The lower half of our indoor robot needs a closed cover all round its wheels. Trolleys and shoes will hit it.

Datum: the body's middle, heights from the floor. The upper wall, with which it must line up, measures 424 by 600 mm outside with 88 mm corners. A flat steel ring will be welded on top, with its underside at 166.5. Four steel brackets, 40 mm wide, are welded to the inside of the long sides, 190 mm ahead of and behind the middle, from 97 to 142 high.

Inside, castors at 135 across and 222 along sweep a radius of 61, and the drive wheels, with their screws, reach 206 out from the middle. At each end a scanner has a display, 24 by 10 mm on the centre line at height 143 and 15 mm behind the cover's outer face, which technicians must be able to read. The robot climbs 8% ramps, so leave at least 20 mm under the cover on level ground. One robot, one cover: 100 a year.

Knocks and welded neighbours call for steel, so I take DC01 sheet, 1.52 mm thick. At 100 a year a pressing die isn't worth making. The skirt is one laser-cut strip about 1.9 m long, rolled at the four corners and butt welded into a ring.

The 88 mm corners follow the wall above. Inside them a swinging castor keeps about 10 mm of air, and the drive wheels' screws keep 4.

The lower edge is 30 mm above the floor. At the foot of an 8% ramp the floor rises about 8 mm between the front castors and the skirt's end, which leaves 22. The upper edge ends at 166.5, where the ring goes on.

Each end has a window 39 by 37 mm with 2 mm corners, centred at height 141.5. It spans 123 to 160, well above the display, which lies 15 mm behind the outer face and reaches up to 148. An upper edge at 150 would hide the display's top from more than 8° above, and a technician who kneels and looks down at 30° would see only the lowest 3 mm of its 10. With the edge at 160 the whole display shows from up to 38° above, and 6.5 mm of steel remain under the ring. The windows are cut in the flat strip along with the outline.

CAD program (FreeCAD, mm):

```python
"""Skirt. z = 0 is its lower edge, SKIRT_LOW above the floor; y runs along the body."""

import FreeCAD as App
import Part
from FreeCAD import Vector

LENGTH, WIDTH, CORNER = 600, 424, 88
SKIRT_LOW = 30  # floor clearance
SKIRT_TOP = 168
SKIN_T = 1.52
WINDOW_W, WINDOW_H, WINDOW_R, WINDOW_Z = 39, 37, 2, 141.5  # shows the scanner's display from up to 38 degrees above


def rounded_rectangle(width, height, radius):
    """A face in XY, centred on the origin."""
    x, y = width / 2, height / 2
    cx, cy = x - radius, y - radius
    up = Vector(0, 0, 1)
    return Part.Face(Part.Wire([
        Part.makeLine(Vector(-cx, -y, 0), Vector(cx, -y, 0)),
        Part.makeCircle(radius, Vector(cx, -cy, 0), up, 270, 360),
        Part.makeLine(Vector(x, -cy, 0), Vector(x, cy, 0)),
        Part.makeCircle(radius, Vector(cx, cy, 0), up, 0, 90),
        Part.makeLine(Vector(cx, y, 0), Vector(-cx, y, 0)),
        Part.makeCircle(radius, Vector(-cx, cy, 0), up, 90, 180),
        Part.makeLine(Vector(-x, cy, 0), Vector(-x, -cy, 0)),
        Part.makeCircle(radius, Vector(-cx, -cy, 0), up, 180, 270),
    ]))


def plan(inset=0):
    """The body's outline from above, set in by inset."""
    return rounded_rectangle(WIDTH - 2 * inset, LENGTH - 2 * inset, CORNER - inset)


height = Vector(0, 0, SKIRT_TOP - SKIN_T - SKIRT_LOW)
skirt = plan().extrude(height).cut(plan(SKIN_T).extrude(height))

window = rounded_rectangle(WINDOW_W, WINDOW_H, WINDOW_R)
window.rotate(Vector(0, 0, 0), Vector(1, 0, 0), 90)
window.translate(Vector(0, -LENGTH, WINDOW_Z - SKIRT_LOW))
skirt = skirt.cut(window.extrude(Vector(0, 2 * LENGTH, 0)))

result = skirt
Part.show(result)
```
